A mist head blows air through nine openings in its ASA dome. Each opening gets a cap that holds one atomiser and guides air and mist out. Datum: the cap's axis and the seat's face, z outward.

- The seat is flat, 62 mm across, with a 48 mm hole.
- The atomiser is a vibrating mesh in a 20 mm round body, giving 45 g/h. Two ears, 32 mm apart, lie 6 mm behind its front face and take 2.9 mm tapping screws from behind.
- Carrier air comes through the dome's hole. It must sweep over the mesh and carry the mist away from the cap.
- The atomiser is replaced every few months with a screwdriver.
- Stand no more than 10 mm above the seat, with nothing sharp for the wiping cloth.
- Peroxide solution wets it constantly.
- Volume: 2,700 a year.

At 2,700 a year, with bosses and a thin even wall, injection moulding pays. I choose ASA, so that the cap glues well to the dome.

It is a shallow cap, 62 mm across and 7 mm high, with 2 mm walls and a rounded edge. Its rim is glued to the seat. The orifice widens from 12 to 15 mm and sits 9 mm off centre, with the atomiser behind it.

Two bosses, 9 mm long, reach through the dome's hole to the atomiser's ears. They hold its face 3 mm behind the roof, so air can sweep across the mesh and out of the orifice. Their blind pilot holes, 2.1 to 2.3 mm, take the tapping screws. The space gained by the offset holds three 3 mm jets, whose air runs beside the mist.

The walls and bosses have draft and there are no undercuts, so a plain two-plate mould parted at the rim is enough.

The model, in build123d:

```python
"""Outlet. A cap whose two bosses stand the atomiser off: the carrier air sweeps over the mesh and out of the orifice, and three more jets run beside it."""

from build123d import *

OUTLET_D = 62
OUTLET_H = 7
OUTLET_OFFSET = 9
ATOMISER_EARS, ATOMISER_EAR_Z, ATOMISER_GAP = [(0, -16), (0, 16)], (-8, -6), 3
UP = (Align.CENTER, Align.CENTER, Align.MIN)
DOWN = (Align.CENTER, Align.CENTER, Align.MAX)
FLIP = Rot(180, 0, 0)


def level(points, z, under=False):
    """Places on a level face, looking up or, under it, down."""
    return [Pos(x, y, z) * (FLIP if under else Pos()) for x, y in points]


def outline(points):
    """A polygon; a third number rounds that corner."""
    with BuildSketch() as shape:
        Polygon(*[p[:2] for p in points], align=None)
        for p in points:
            if len(p) > 2 and p[2] > 0:
                fillet(shape.vertices().sort_by_distance((p[0], p[1], 0))[0], p[2])
    return shape.sketch


def turned(points):
    """A solid of revolution about z from (radius, z) corners."""
    section = outline(points)
    with BuildPart() as solid:
        with BuildSketch(Plane.XZ):
            add(section)
        revolve(axis=Axis.Z)
    return solid.part


def filled(line):
    """The solid between a (radius, z) line and the axis."""
    return turned([(0, line[0][1]), *line, (0, line[-1][1])])


def holes(places, diameter, depth):
    """Holes that run from each place along its -z."""
    with Locations(*places):
        Cylinder(diameter / 2, depth, align=DOWN, mode=Mode.SUBTRACT)


def outlet_room():
    return filled([(OUTLET_D / 2 - 2, 0), (OUTLET_D / 2 - 2.3, OUTLET_H - 2, 1), (5, OUTLET_H - 2)])


skin, room = filled([(OUTLET_D / 2, 0), (OUTLET_D / 2 - 0.4, OUTLET_H, 2.5), (5, OUTLET_H)]), outlet_room()
with BuildPart() as outlet:
    add(skin)
    add(room, mode=Mode.SUBTRACT)
    with Locations((OUTLET_OFFSET, 0, OUTLET_H - 2)):
        Cone(6, 7.5, 2, align=UP, mode=Mode.SUBTRACT)
        with Locations(*ATOMISER_EARS):
            Cone(2.9, 3.05, ATOMISER_GAP - ATOMISER_EAR_Z[1], align=DOWN)
        with Locations(*level(ATOMISER_EARS, ATOMISER_EAR_Z[1] - ATOMISER_GAP)):
            Cone(1.15, 1.05, ATOMISER_GAP - ATOMISER_EAR_Z[1], align=UP, mode=Mode.SUBTRACT)  # pilot holes for ST2.9
    holes(level([(-12, 0), (-8, 10), (-8, -10)], OUTLET_H), 3, 2)

result = outlet.part
```
